An encoder's shaft is drawn into a taper in the motor's shaft, which alone decides where the encoder sits. Its body must still be kept from turning. This part does that, and must not fight the taper.

The encoder is 36 mm across, with two M2.5 threads in its front face, 27 mm apart on a line through the axis. Two fixed posts with M3 threads stand 53 mm apart, on the line square to that one. Their faces can be machined to suit the part's thickness. The posts reach inward to 23 mm from the axis, and the chamber is 62 mm across.

Along the shaft the encoder may sit a few tenths of a millimetre off, and it wobbles slightly as it turns. Aim for less than 2 N/mm along the shaft and more than 450 N m/rad about it. Motor speed reaches 7,500 rpm. 20,000 a year.

Stiff in its own plane and soft across it describes a thin flat ring. I blank it from hard 301 stainless strip, 0.3 mm thick, in a compound die. It has no bends, so there is no forming error to strain the encoder.

The ring has a mean diameter of 43 mm and is 1.6 mm wide. It runs free outside the 36 mm encoder and 0.7 mm inside the posts. Two tabs reach inward to the encoder's screws and two ears outward to the posts, a quarter turn apart. The four ring quarters between them twist and bend like a gimbal. I estimate 1.5 N/mm along the shaft and 540 N m/rad about it; both are to be tested.

The ears' holes are slots, 1.5 mm longer around the axis than across. The arm can settle at the encoder's own angle before the screws are tightened, and goes down unstrained. All outline corners have a 1 mm radius, against fatigue cracks.

The model, in FreeCAD:

```python
"""Torque arm. A flat gimbal: two tabs lie on the encoder and two ears on the posts, with a narrow free ring between them. It gives 1.5 N/mm along the shaft and 540 N m/rad about it; the ears' slots let it be screwed down unstrained. The origin is on the axis, 2.5 mm in front of the encoder's front face, and Z points toward the encoder."""

import FreeCAD as App
import Part
from FreeCAD import Vector

POST_X = 26.5
CLEAR = {2.5: 2.9, 3: 3.4, 4: 4.5}
ENCODER_AT = 2.5
ENCODER_PCD = 27
ARM_T, ARM_D, ARM_W, ARM_R = 0.3, 43, 1.6, 1  # the ring's mean diameter and width; all corners
TAB_W, TAB_ID, EAR_W, EAR_X, EAR_SLOT = 7, 21, 8, 30, 1.5
POST_HOLES = [(POST_X, 0), (-POST_X, 0)]
ENCODER_HOLES = [(0, ENCODER_PCD / 2), (0, -ENCODER_PCD / 2)]

BOTTOM = ENCODER_AT - ARM_T


def slot(x, y):
    """A post's slot, long in Y."""
    r, h = CLEAR[3] / 2, EAR_SLOT / 2
    a = Vector(x + r, y - h, BOTTOM)
    b = Vector(x + r, y + h, BOTTOM)
    c = Vector(x - r, y + h, BOTTOM)
    d = Vector(x - r, y - h, BOTTOM)
    wire = Part.Wire([
        Part.LineSegment(a, b).toShape(),
        Part.Arc(b, Vector(x, y + h + r, BOTTOM), c).toShape(),
        Part.LineSegment(c, d).toShape(),
        Part.Arc(d, Vector(x, y - h - r, BOTTOM), a).toShape(),
    ])
    return Part.Face(wire).extrude(Vector(0, 0, ARM_T))


arm = Part.makeCylinder((ARM_D + ARM_W) / 2, ARM_T, Vector(0, 0, BOTTOM))
ears = Part.makeBox(2 * EAR_X, EAR_W, ARM_T, Vector(-EAR_X, -EAR_W / 2, BOTTOM))
arm = arm.fuse(ears).removeSplitter()

# the opening inside the ring, with its seam turned into a tab
opening = Part.makeCylinder((ARM_D - ARM_W) / 2, ARM_T, Vector(0, 0, BOTTOM))
opening = opening.rotated(Vector(0, 0, 0), Vector(0, 0, 1), 90)
for y in (TAB_ID / 2, -TAB_ID / 2 - ARM_D):
    opening = opening.cut(Part.makeBox(TAB_W, ARM_D, ARM_T, Vector(-TAB_W / 2, y, BOTTOM)))
arm = arm.cut(opening).removeSplitter()

corners = [e for e in arm.Edges if e.BoundBox.ZLength > ARM_T / 2]
arm = arm.makeFillet(ARM_R, corners)

for x, y in ENCODER_HOLES:
    arm = arm.cut(Part.makeCylinder(CLEAR[2.5] / 2, ARM_T, Vector(x, y, BOTTOM)))
for x, y in POST_HOLES:
    arm = arm.cut(slot(x, y))

result = arm
Part.show(result)
```
